- Takes the drive for a slow timing gear train from the end of a water turbine's hub.
- Datum: the hub's end face, with distances away from the hub.
- The hub ends in a hexagon socket, 11.94 mm across flats and 6.5 mm deep, in a neck 17.8 mm across.
- Hub and pinion turn together on a fixed 6 mm steel shaft. The hub is hollow at this end and clears the shaft, so the pinion's bore is also the turbine's bearing here.
- It drives a 44-tooth gear, module 1, 25 degree pressure angle, 5 mm wide. That gear lies from 3.2 to 8.2 mm, on an axis 29 mm away, and floats a little endwise.
- The next gear on the same shaft starts at 9.7 mm.
- Torque: a few thousandths of a newton metre. Speed: 470 rpm in use, up to 2,000 unloaded.
- Pool water with fine grit.
- 20,000 a year.

A centre distance of 29 mm at module 1 leaves 14 teeth for this gear. The torque is so small that strength decides nothing; wear and position do.

It is moulded in acetal, which runs on wet steel without grease. The bore is 6.25 mm, loose enough for fine grit to wash through. A hexagon plug 12 mm across flats presses into the socket with 0.06 mm of interference, and its tapered nose finds the way in. A flange 1.5 mm thick stops it on the hub's end, so the teeth always stand at the same place.

They run from 1.5 to 9.5 mm. That covers the 5 mm gear with 1.7 mm to spare on one side and 1.3 mm on the other, which takes up its float, and leaves 0.2 mm to the next gear. Under the tooth roots the wall is 2.6 mm, close to the plug's 2.9, so the piece cools evenly.

The part in CadQuery (millimetres):

```python
"""Steering pinion."""

import math

import cadquery as cq

PLAY = 0.25
ROD_D = 6
PRESSURE_ANGLE = math.radians(25)
FACE_W = 8
STEER_M = 1
SMALL_TEETH = 14
HUB_NECK_R = 8.9


def bore(r, z0, z1, lead=0.4):
    """A bore along z with a lead-in of this length at each end."""
    mouth = r + min(lead, 0.4)
    points = [(0, z0), (mouth, z0), (r, z0 + lead), (r, z1 - lead), (mouth, z1), (0, z1)]
    return cq.Workplane("XZ").polyline(points).close().revolve(360, (0, 0, 0), (0, 1, 0))


def polar(r, angle):
    return r * math.cos(math.radians(angle)), r * math.sin(math.radians(angle))


def toothed(module, teeth, z0, z1, thin=0.1, tip=1, root=1.25):
    """Involute teeth, each thinned by so many modules for backlash. The first lies on x."""
    pitch = module * teeth / 2
    base, low, high = pitch * math.cos(PRESSURE_ANGLE), pitch - root * module, pitch + tip * module

    def half(r):
        angle = math.acos(min(base / r, 1))
        return math.degrees(
            (math.pi / 2 - thin) / teeth + math.tan(PRESSURE_ANGLE) - PRESSURE_ANGLE - math.tan(angle) + angle
        )

    radii = [low + (high - low) * k / 4 for k in range(5)]
    flanks = []
    for k in range(teeth):
        middle = 360 * k / teeth
        flanks.append([polar(r, middle - half(r)) for r in radii])
        flanks.append([polar(r, middle + half(r)) for r in radii[::-1]])

    profile = cq.Workplane("XY", origin=(0, 0, z0)).moveTo(*flanks[-1][-1])
    for flank in flanks:
        profile = profile.lineTo(*flank[0]).spline(flank[1:], includeCurrent=True)
    return profile.close().extrude(z1 - z0)


BORE = (ROD_D + PLAY) / 2
PLUG_AF, PLUG_L, PLUG_FLANGE = 12, 6.5, 1.5

# hexagonal plug, with two corners on x and a tapered lead-in at its end
corners_d = 2 * PLUG_AF / math.sqrt(3)
plug = cq.Workplane("XY").polygon(6, corners_d).extrude(0.7 - PLUG_L)
lead_in = (
    cq.Workplane("XY", origin=(0, 0, 0.7 - PLUG_L))
    .polygon(6, corners_d)
    .extrude(-0.5, taper=math.degrees(math.atan2(0.4, 0.5)))
)
flange = cq.Workplane("XY").circle(HUB_NECK_R).extrude(PLUG_FLANGE)

result = (
    plug.union(lead_in)
    .union(flange)
    .union(toothed(STEER_M, SMALL_TEETH, PLUG_FLANGE, PLUG_FLANGE + FACE_W))
    .cut(bore(BORE, -PLUG_L, PLUG_FLANGE + FACE_W))
)
```
